This is the base of a two-wheeled caddy on which a tracked pool cleaner is parked, dripping chlorinated water, outdoors; 30,000 are needed a year. Measure from the floor and from the middle of the parked cleaner, with y to the rear. The cleaner weighs up to 200 N full of water and is put in from the front. The lugs of its tracks cover x = 164 to 188 on each side, under a band from 163 to 189 that lies 4.5 higher, and two brushes 294 long and 78 in diameter lie across at y = ±156, reaching 6.5 below the tracks; they must hang free. Rollers on the brushes' axes carry the cleaner on its tracks, which are bare belts between them. Low down its covers are up to 412 wide, and their lower edges are 4 above the tracks' underside. A 12 mm axle crosses at y = 275, 80 up, with 160 mm wheels whose inner faces are at x = ±233, and the caddy is tipped back on them. The caddy's upright back has a tongue 216 wide whose front face is at y = 243, and its shoulders rest 182 above the floor at the rear and, by their draft, 184 at the front.

At 550 mm long, hollow and wet all its life, the tray suits blow moulding in HDPE with a 4 mm skin. The tracks stand on lanes 57 mm above the floor, which run to y = -196, 40 mm past the front rollers' axis. On lanes that ended at y = -125, 31 mm short of that axis, the belt would give way and the front would sink about 1 mm, until the covers' lower edges rested on the kerbs. Between them a pocket goes down to 26, so the brushes, whose lowest point is at 50.5, hang 24 mm clear and their fins don't take a set. A channel 30 wide leads from the pocket through the front edge, its floor falling from 26 to 24, so the water runs out. Without it, water would stand 16 mm deep behind that edge, about 1.8 litres.

A 3 mm kerb outside each lane keeps the cleaner from sliding sideways. Between the lanes the front edge is only 42 high, below the brushes, and each lane starts with a rounded nose, so the cleaner can be pushed straight in.

At the rear a slot 218 wide, open to the back, takes the tongue. The axle's holes are drilled at 11.9 to grip the bar. The underside rises toward the rear: its lower corner lies within 65 mm of the axle, inside the 80 mm wheel radius, so it clears the ground when the caddy is tipped. The blow pin's neck is in the rear face, out of sight.

CAD program (CadQuery, mm):

```python
"""Tray."""

import math
import cadquery as cq

DRAFT = 1.0
LEAST_DRAFT = 0.6
TRACK_X, TRACK_W = 163, 26
TRAY_SKIN = 4
CLEANER_Z = 57
TRAY_X, TRAY_FRONT, TRAY_REAR, TRAY_TOP = 230, -204, 346, 182
TRAY_SIDE = [(TRAY_FRONT, 0, 10), (60, 0, 400), (300, 20, 40), (TRAY_REAR, 135, 30), (TRAY_REAR - 1, TRAY_TOP, 10), (226, TRAY_TOP + 2, 10), (180, 88, 70),
             (28, 82, 16), (12, 50, 14), (-26, 50, 14), (-44, 78, 16), (-112, 76, 22), (-138, 40, 22), (TRAY_FRONT + 1, 42, 10)]  # y, z, radius
TROUGH_X, KERB_H = 207, 3
TONGUE_X = 108
BACK_Y = 243
AXLE_Y, WHEEL_R, AXLE_D = 275, 80, 12
BLOW_PIN_D = 20


def spot(axis, u, v, w):
    """The point at (u, v) of a sketch that is square to the axis, w along it."""
    return cq.Vector(*{"x": (w, u, v), "y": (u, w, v), "z": (u, v, w)}[axis])


def outline(axis, w, corners, grow=0):
    """A closed sketch through corners (u, v, radius), moved outward by grow."""
    points = [cq.Vector(c[0], c[1], 0) for c in corners]
    sense = math.copysign(1, sum(a.cross(b).z for a, b in zip(points, points[1:] + points[:1])))
    runs = []
    for k, corner in enumerate(corners):
        into, out = (points[k] - points[k - 1]).normalized(), (points[(k + 1) % len(points)] - points[k]).normalized()
        turn = math.atan2(into.cross(out).z, into.dot(out))
        normal = cq.Vector(into.y + out.y, -into.x - out.x, 0).normalized() * sense
        tip = points[k] + normal * (grow / math.cos(turn / 2))
        convex = math.copysign(1, turn * sense)
        radius = max(corner[2] + grow * convex, 0.3) if len(corner) > 2 and corner[2] else 0
        leg = radius * abs(math.tan(turn / 2))
        run = [tip - into * leg, tip - normal * (convex * radius * (1 / math.cos(turn / 2) - 1)), tip + out * leg] if radius else [tip]
        runs.append([spot(axis, p.x, p.y, w) for p in run])
    edges = []
    for run, following in zip(runs, runs[1:] + runs[:1]):
        if len(run) == 3:
            edges.append(cq.Edge.makeThreePointArc(*run))
        if (following[0] - run[-1]).Length > 1e-6:
            edges.append(cq.Edge.makeLine(run[-1], following[0]))
    return cq.Wire.assembleEdges(edges)


def rect(u0, u1, v0, v1, radius=0):
    return [(u0, v0, radius), (u1, v0, radius), (u1, v1, radius), (u0, v1, radius)]


def lean(length, draft=DRAFT):
    return abs(length) * math.tan(math.radians(draft))


def prism(axis, start, end, corners, draft=0, grow=0):
    """The outline extruded along the axis; a positive draft narrows it toward the end."""
    base = outline(axis, start, corners, grow)
    if not draft:
        solid = cq.Solid.extrudeLinear(base, [], spot(axis, 0, 0, end - start))
    else:
        solid = cq.Solid.makeLoft([base, outline(axis, end, corners, grow - lean(end - start, draft))], True)
    return cq.Workplane(obj=solid)


def creases(body):
    """The sharp outside edges of a part."""
    solid, seen, found = body.val(), {}, []
    for face in body.faces().vals():
        for edge in face.Edges():
            if edge in seen:
                middle = edge.positionAt(0.5)
                a, b = (side.normalAt(middle).normalized() for side in (face, seen[edge]))
                # Just off the edge, square to its bisector, there is material only if it is an inside corner
                if a.dot(b) < 0.99 and not solid.isInside(middle + (a - b) * 0.01):
                    found.append(edge)
            seen[edge] = face
    return found


def soften(body, radius):
    """The body with its sharp outside edges rounded."""
    return body.newObject(creases(body)).fillet(radius)


TRAY_NECK = (170, 150)  # x, z of the blow pin's hole in the rear face


def blow_neck(face, length, at, d, inset, blend=0.9):
    """A stub round the blow pin, rounded on the inside."""
    r = d / 2 - inset
    profile = cq.Workplane("YZ", origin=(at[0], face, at[1])).moveTo(-6, 0)
    if inset:
        profile = (
            profile.lineTo(-6, d / 2 + 0.1)
            .lineTo(-inset, d / 2 + 0.1)
            .lineTo(-inset, r + blend * inset)
            .tangentArcPoint((-inset + blend * inset, r), relative=False)
        )
    else:
        profile = profile.lineTo(-6, r)
    return profile.lineTo(length + inset, r).lineTo(length + inset, 0).close().revolve(360, (0, 0, 0), (1, 0, 0))


def tray_form(inset=0):
    form = prism("x", -TRAY_X - 5, TRAY_X + 5, TRAY_SIDE, grow=-inset)
    form = form.intersect(prism("z", -1, 200, rect(-TRAY_X, TRAY_X, -300, 400), draft=DRAFT, grow=-inset))
    form = soften(form, 8 - 0.85 * inset)
    form = form.cut(prism("z", -1, 200, rect(-TONGUE_X - 1, TONGUE_X + 1, BACK_Y - 0.5, 420, 12), draft=-LEAST_DRAFT, grow=inset))
    form = soften(form, 5 - 0.8 * inset)
    for floor, plan in ((CLEANER_Z + KERB_H, rect(-TROUGH_X, TROUGH_X, -230, 204, 24)), (30, rect(-208, 208, -185, -142, 18)), (26, rect(-154, 154, -178, 196, 20))):
        form = form.cut(prism("z", floor - inset, 230, plan, draft=-2, grow=inset).faces("<Z").edges().fillet(6 + inset))
        form = soften(form, 5 - 0.8 * inset)
    # The lanes run on under the front rollers and fill the ends of the trough there; 0.2 lower, their kerbs join the others cleanly
    for side in (-1, 1):
        end = prism("z", 15, CLEANER_Z + KERB_H - 0.2 - inset, rect(side * 155, side * 220, -200, -100, 14), draft=2, grow=-inset)
        form = form.union(end.faces(">Z").edges().fillet(8 - inset))
    lane = TRACK_X + TRACK_W - 0.5
    lanes = prism("z", CLEANER_Z - inset, CLEANER_Z + 12, rect(-lane, lane, -230, 184, 8), draft=-2, grow=inset)
    form = form.cut(lanes.faces("<Z").edges().fillet(1.5 + 0.85 * inset))
    form = form.cut(prism("y", -150, -210, [(-15, 26.8, 4), (15, 26.8, 4), (34, 60), (-34, 60)], draft=-3, grow=inset))  # it drains the pocket; the draft makes its floor fall to the front
    return form.union(blow_neck(TRAY_REAR - 0.3, 3, TRAY_NECK, BLOW_PIN_D, inset))


axle = cq.Workplane("YZ").center(AXLE_Y, WHEEL_R).circle((AXLE_D - 0.1) / 2).extrude(TRAY_X + 1, both=True)
tray = tray_form().cut(tray_form(TRAY_SKIN)).cut(axle)

result = tray
```
